In a spacecraft actuator this part passes 14 N m from a thin gear cup to the output drum. The datum is the front face of the cup's boss, 23 mm across, 2.4 thick, with an 11 mm bore. Behind the boss a clamp ring continues that bore to a bearing 5.3 mm behind the datum; 4.1 mm ahead lies the drum's web, 2.4 thick, with a 10.5 mm bore. Six M3 screws on a 17 mm circle clamp all four at 1.3 N m each, and three 2.5 mm dowels lie between them on that circle, standing 1.4 mm into the web. A 7.2 mm nut must pass through from the front and then turns inside, on a shaft that ends 2.6 behind the datum. A plug with an 8 x 0.5 thread, 3 mm long, closes the way from 2.3 behind it. Cup and drum must run true; 60 a year.

Two pilots on one axis do the centring: a spigot of 10.99 mm, 5 long, for cup and clamp ring, and one of 10.49 mm for the drum. Both are ground in one holding. Between them a flange of 22.5 mm, 4.1 thick, fills the space and is clamped on both faces.

At 1.3 N m a screw pulls about 2,170 N, so friction holds 6 x 2,170 x 0.15 x 8.5 mm = 16.6 N m, a little over the 14. The faces must be degreased for that: with grease from the cup on them, at 0.10, it would be 11.1 N m. The dowels take over if it slips, at 549 N each when all three share. Their holes, 2.48 mm for a press fit, are reamed last, through hub and drum together; holes reamed apart might not line up closely enough. The drum's are then opened to 2.51 mm, so that it slips over the dowels, and the two stay a marked pair.

The bore is 8.5 mm, so the nut turns with 0.65 mm of room. The plug's thread, about 7.5 mm inside, still lets it through. Titanium is light, and the hub is turned from both ends.

The model, in CadQuery:

```python
"""Output hub."""

import cadquery as cq

EDGE = 0.3  # lead-in chamfer of bores, pilots and shaft ends
PILOT_PLAY = 0.01  # clearance of the pilots that keep the gears concentric (H6/h5)
PRESS = 0.02  # interference of a pin
M3 = (3, 0.5, 2.5, 3.4)
PIN_D = 2.5
FOOT_DEPTH = 3
WEB_T = 2
Z_FACE = 23.5
RECESS_DEPTH = 4.5
CENTRE_D = 8.5
HUB_SCREWS = 6
HUB_PCD = 17
HUB_SCREW_ANGLE = 30
DRUM_WEB_T, DRUM_BORE = 2.4, 10.5
HUB_DOWELS = 3
SHAFT_BEARING = (6, 10, 3)
SHAFT_W = SHAFT_BEARING[2]
LAND_W = 2
SHAFT_PAIR_L = 2 * SHAFT_W + LAND_W
SPLINE_T = 6
CUP_L = 23.5
BOSS_T = 2.4
BOSS_BORE = 11
HUB_D, HUB_SPIGOT_L = 22.5, 5  # one spigot centres both the cup's boss and the clamp ring
CLAMP_L = 10.9
PLUG_THREAD_D = 8
PLUG_THREAD_L = 3
SHAFT_NUT_T = 2.4
Z_RECESS = Z_FACE - RECESS_DEPTH
Z_SPLINE = -FOOT_DEPTH - WEB_T
Z_RING = Z_SPLINE - SPLINE_T
Z_HUB = Z_RING + CUP_L
Z_CLAMP = Z_HUB - BOSS_T
Z_CARRIER_BEARING = Z_CLAMP - CLAMP_L
Z_SENSOR = Z_CARRIER_BEARING + SHAFT_PAIR_L + SHAFT_NUT_T + 2 * EDGE
HUB_T = Z_RECESS - DRUM_WEB_T - Z_HUB
HUB_SPIGOT_D, HUB_PILOT_D = BOSS_BORE - PILOT_PLAY, DRUM_BORE - PILOT_PLAY
HUB_THREAD, HUB_LEDGE = Z_SENSOR - Z_HUB, Z_SENSOR - Z_HUB + PLUG_THREAD_L

# flange, spigot below it and pilot above it
body = (
    cq.Workplane("XY")
    .circle(HUB_D / 2)
    .extrude(HUB_T)
    .edges("%CIRCLE")
    .chamfer(EDGE)
    .faces("<Z")
    .workplane()
    .circle(HUB_SPIGOT_D / 2)
    .extrude(HUB_SPIGOT_L)
    .faces("<Z")
    .edges()
    .chamfer(EDGE)
    .faces(">Z")
    .workplane()
    .circle(HUB_PILOT_D / 2)
    .extrude(DRUM_WEB_T)
)

# centre bore, narrower at the plug's thread
body = (
    body.faces(">Z")
    .workplane()
    .hole(PLUG_THREAD_D)
    .faces("<Z")
    .workplane()
    .hole(CENTRE_D, HUB_THREAD + HUB_SPIGOT_L)
    .faces(">Z")
    .workplane()
    .hole(CENTRE_D, HUB_T + DRUM_WEB_T - HUB_LEDGE)
    .faces(">Z")
    .edges()
    .chamfer(EDGE)
)

# screw and dowel holes through the flange
result = (
    body.faces(">Z")
    .workplane(offset=-DRUM_WEB_T)
    .polarArray(HUB_PCD / 2, HUB_SCREW_ANGLE, 360, HUB_SCREWS)
    .hole(M3[3])
    .faces(">Z")
    .workplane(offset=-DRUM_WEB_T)
    .polarArray(HUB_PCD / 2, 0, 360, HUB_DOWELS)
    .hole(PIN_D - PRESS)
)
```
